- Two motor leads, Ø1.1 mm each, lie in a channel inside a fan's basket, beside spinning blades. This part shuts them in.
- Datum: the fan's axis, z forward; the channel runs outward along +x.
- Basket's inside: floor at z = -29, a corner of 17 mm radius, then a side that leans out 5° and reaches radius 66.4 at z = 0.
- Channel: 2.2 mm deep behind that surface; 4.6 mm wide at radius 25, 15 mm at radius 65.
- Holes in the channel's floor, which is 1.8 mm thick with its back at z = -33: Ø2.5 at radius 30, Ø3.2 at radius 40 for a 2.6 x 10 screw from behind.
- Blade tips pass at radius 61.6 near z = -2.
- It must come off for service and never touch the blades. 200,000 a year.

Blade room sets the thickness. The cover follows the basket's inside as a curved strip only 1.2 mm thick, which leaves about 3 mm to the blade tips. It overlaps the channel by 1.8 mm on each side, so it rests on the basket and cannot drop in on the leads.

One screw would let it swing, so a 2.2 mm peg in the hole at radius 30 locates it and the screw at radius 40 holds it. The screw needs more depth than the strip has. A 5.3 mm boss therefore reaches down to the channel's floor and rises 8 mm above the basket's floor, where the blades are still well in front.

At the boss the channel is 8.4 mm wide, so 1.5 mm stays free on each side, and one lead passes on either side.

It is moulded in ABS, with the boss cored for the thread.

The part in CadQuery (millimetres):

```python
"""Lead cover."""

from math import cos, radians, tan
import cadquery as cq


def slope(angle):
    return tan(radians(angle))


WALL = 1.8
DRAFT = 1
RIB_DRAFT = 0.6
SCREW_L = 10
PILOT_D = 2.1
SCREW_BOSS_D = 5.3
RIM_R = 71.2
GUARD_SEAT = 14.5
BASKET_R = 67.7
BASKET_TAPER = 5
BASKET_BACK = -29
BASKET_CORNER = 17
RIBS = 50
CHANNEL_DEPTH = 2.2
COVER_T, COVER_TOP, COVER_FROM = 1.2, 7, 25
COVER_PEG, COVER_PEG_D, COVER_SCREW = (30, 0), 2.2, (40, 0)
RIB_PITCH, CAGE_BACK = 360 / RIBS, BASKET_BACK - CHANNEL_DEPTH - WALL


def sector(angle, margin, start, end):
    """The plan between two rays about +x, set in by margin, from one radius to another."""
    near, far = (r * slope(angle / 2) - margin / cos(radians(angle / 2)) for r in (start, end))
    return [(start, -near), (end, -far), (end, far), (start, near)]


def disc(at, d, start, end, angle=RIB_DRAFT):
    """A round raised from one height to another, narrowing as it goes."""
    return (
        cq.Workplane("XY", origin=(*at, start))
        .circle(d / 2)
        .extrude(end - start, taper=angle)
    )


def basket(offset, top=GUARD_SEAT):
    """The room inside the cage's ribs, grown by offset."""
    back = BASKET_BACK - offset
    mouth, foot = (
        BASKET_R + offset / cos(radians(BASKET_TAPER)) - (GUARD_SEAT - z) * slope(BASKET_TAPER)
        for z in (top, back)
    )
    return (
        cq.Workplane("XZ")
        .polyline([(0, top), (mouth, top), (foot, back), (0, back)])
        .close()
        .revolve(360, (0, 0, 0), (0, 1, 0))
        .faces("<Z")
        .edges()
        .fillet(BASKET_CORNER + offset)
    )


foot, pilot = BASKET_BACK - CHANNEL_DEPTH, CAGE_BACK + SCREW_L + 0.8

segment = (
    cq.Workplane("XY", origin=(0, 0, COVER_TOP))
    .polyline(sector(2 * RIB_PITCH, -1.3, COVER_FROM, RIM_R))
    .close()
    .extrude(CAGE_BACK - COVER_TOP, taper=RIB_DRAFT)
)
cover = basket(0, COVER_TOP).cut(basket(-COVER_T, COVER_TOP)).intersect(segment)

# a peg that locates it, and a boss for its screw
cover = (
    cover.union(disc(COVER_PEG, COVER_PEG_D, BASKET_BACK, CAGE_BACK))
    .faces("<Z")
    .edges()
    .chamfer(0.3)
)
for end in (foot, pilot + COVER_T):
    cover = cover.union(disc(COVER_SCREW, SCREW_BOSS_D, BASKET_BACK + COVER_T / 2, end, DRAFT))
cover = cover.cut(disc(COVER_SCREW, PILOT_D + 0.1, foot, pilot, DRAFT))

result = cover
```
